A small gearmotor in a camera head must slip at 0.6 N m, before a knock reaches its gearhead. This hub sits on the motor's shaft, 3 mm in diameter and 11 long with a 0.5 mm flat, and carries the slipping pinion. From the motor's face, the brass pinion lies from 6.8 to 10.6 and has a bore of 6.03 and a root circle of 12.4; the gear it drives comes within 6.4 mm of the shaft's axis. On the motor's side follow a 0.6 mm friction plate with a flat-sided hole of 6.15, a disc spring of 12 × 6.2 that gives 440 N at a height of 0.75, and an M6 × 0.5 nut 1.6 high. Each crawler has two, so 300 are made a year.

The pinion is squeezed between a flange on this hub and the plate. Two faces, friction of 0.15, 440 N and a mean radius of 4.5 mm give 0.59 N m, the torque wanted.

The flange is 12 across. That covers the pinion's side almost to its root circle and passes the driven gear's tips by 0.4 mm. The barrel is 5.98, so the pinion turns freely on it. Pinion, plate, spring and nut add up to 6.75, and the barrel is 7 long.

A flat 2.4 from the axis turns the plate with the hub, so slipping can't unwind the nut. The D-shaped bore has its own flat on the same side, which leaves 1.4 mm of wall there; turned away from it, the round side would leave only 0.9.

Stainless 303 turns easily, doesn't rust, and slides on brass without seizing. The bore is broached, because a cutter can't form so small a flat inside.

The model, in build123d:

```python
"""Clutch hub. The motor's flat drives it; the flat on its thread drives the plate."""

import math
from build123d import *

X, Y, Z = Vector(1, 0, 0), Vector(0, 1, 0), Vector(0, 0, 1)
CUT = Mode.SUBTRACT
LEAD_IN = 0.5
SLIP = 0.02
SHAFT_FLAT = 0.5  # on the shafts of the small motors
HEAD_FACE = 3.8
HEAD_MOTOR = (16, 60, (3, 11), (6, 1))  # diameter, length, shaft, pilot
PINION_AT = 6.8
CLUTCH_FROM = 3.6
CLUTCH_D = 12
CLUTCH_FLANGE = 1
CLUTCH_THREAD = (6, 0.5)
CLUTCH_FLAT = 2.4


def outline(corners):
    """A polygon of (u, v) or (u, v, corner radius)."""
    turns = []
    for before, (u, v, *r), after in zip([corners[-1], *corners], corners, [*corners[1:], corners[0]]):
        here = Vector(u, v)
        back, on = ((Vector(*p[:2]) - here).normalized() for p in (before, after))
        half = math.radians(back.get_angle(on)) / 2
        r = r[0] if r else 0
        turns.append((here + back * (r / math.tan(half)), here + (back + on).normalized() * (r / math.sin(half) - r), here + on * (r / math.tan(half))))
    with BuildSketch() as sketch:
        with BuildLine():
            for (start, middle, end), following in zip(turns, [*turns[1:], turns[0]]):
                if (end - start).length > 1e-6:
                    ThreePointArc(start, middle, end)
                if (following[0] - end).length > 1e-6:
                    Line(end, following[0])
        make_face()
    return sketch.sketch


def rounded(u0, u1, v0, v1, r=0, grow=0):
    r = r + grow if r else 0
    return outline([(u0 - grow, v0 - grow, r), (u1 + grow, v0 - grow, r), (u1 + grow, v1 + grow, r), (u0 - grow, v1 + grow, r)])


def disc(centre, d):
    with BuildSketch() as sketch:
        with Locations(centre):
            Circle(d / 2)
    return sketch.sketch


def slab(sketch, way, start, end, mode=Mode.ADD):
    """Extrudes a sketch along X (drawn in y, z), Y (in x, z) or Z."""
    plane = Plane.YZ if way == X else Plane.XZ if way == Y else Plane.XY
    extrude(Pos(way * start) * (plane * sketch), amount=end - start, dir=way, mode=mode)


def turned(profile, mode=Mode.ADD):
    """Revolves (radius, z) corners about Z."""
    revolve(Plane.XZ * outline(profile), Axis.Z, mode=mode)


def stepped(steps, bore=0, edge=LEAD_IN):
    """The profile of a shaft from (diameter, from, to) steps, with both ends chamfered."""
    points = [(d / 2, z) for d, a, b in steps for z in sorted({a, b})]
    (r0, z0), (r1, z1) = points[0], points[-1]
    inside = [(bore / 2 + edge, z1), (bore / 2, z1 - edge), (bore / 2, z0 + edge), (bore / 2 + edge, z0)] if bore else [(0, z1), (0, z0)]
    return [(r0 - edge, z0), (r0, z0 + edge), *points[1:-1], (r1, z1 - edge), (r1 - edge, z1), *inside]


CLUTCH_BORE = HEAD_MOTOR[2][0] + 0.04
CLUTCH_END = PINION_AT + HEAD_FACE + CLUTCH_FLANGE


def d_shape(d, flat):
    return disc((0, 0), d) & rounded(-d, flat, -d, d)


def clutch_hub_profile():
    return stepped([(CLUTCH_THREAD[0] - SLIP, CLUTCH_FROM, PINION_AT + HEAD_FACE), (CLUTCH_D, PINION_AT + HEAD_FACE, CLUTCH_END)], edge=0.2)


with BuildPart() as part:
    turned(clutch_hub_profile())
    slab(rounded(CLUTCH_FLAT, CLUTCH_D, -CLUTCH_D, CLUTCH_D), Z, CLUTCH_FROM, PINION_AT + 0.2, CUT)
    slab(d_shape(CLUTCH_BORE, CLUTCH_BORE / 2 - SHAFT_FLAT), Z, CLUTCH_FROM, CLUTCH_END, CUT)

result = part.part
```
